Datum: the axis of an M8 adjusting screw in an exoskeleton's ankle.

- The screw pushes a round spring seat forward from a rear wall. During assembly the seat stands against that wall; once the spring is wound up, 12.5 mm lies between them. From there the screw can push the seat up to 5 mm further forward.
- Job: fill this gap, so that backing the screw out can never release the spring's preload.
- The screw is already in place when the part goes in, from the side.
- Room: 26 mm between two cheeks; 15 mm above and below the axis.
- The seat bears with a flat ring, 9 mm inside and 22 mm outside.
- Load: up to 913 N along the axis, with the screw backed out and the ankle fully bent.
- Indoors, dry. 200 per year.

A closed ring cannot pass a screw that is already fitted, so this is a block with a slot open to one side. The slot is 9 mm wide, which clears the M8 shank, and ends in a half circle on the axis.

Its length is the gap itself, 12.5 mm. To let it in, the screw is first turned in by one more turn, which opens the gap by 1.25 mm. Across the cheeks it is 25.4 mm, which leaves 0.3 mm on each side, so the cheeks keep it from sliding off again. It is 20 mm high, well inside the 30 mm, with 2 mm corner radii.

The seat's ring lands on about 240 mm² of it, so 913 N gives 3.8 MPa. Nylon carries that easily and metal would gain nothing. Printing in PA12 powder makes the slotted block in one step without tooling, which suits 200 a year.

The model, in CadQuery:

```python
"""Seat stop. Slipped over the screw's shank once the springs are wound up; it ends the spring seat's travel toward the rear wall.

z runs along the screw's axis, from the seat to that wall; x runs across the cheeks.
"""

import cadquery as cq

CLEAR = {3: 3.4, 4: 4.5, 5: 5.5, 6: 6.6, 8: 9}
ANKLE_HALF = 13
SPRING_L = 38
SPRING_FREE = 44

SEAT_STOP_L = 2 * (SPRING_FREE - SPRING_L) + 0.5  # the ankle has two springs in line, each wound up from its free length to SPRING_L; 0.5 is play for putting them in

half, gap = ANKLE_HALF - 0.3, CLEAR[8] / 2

result = (
    cq.Workplane("XY")
    .rect(2 * half, 20)
    .extrude(SEAT_STOP_L)
    .edges("|Z")
    .fillet(2)
    .pushPoints([(half, 0)])
    .slot2D(2 * half + 2 * gap, 2 * gap)
    .cutBlind(SEAT_STOP_L)
)
```
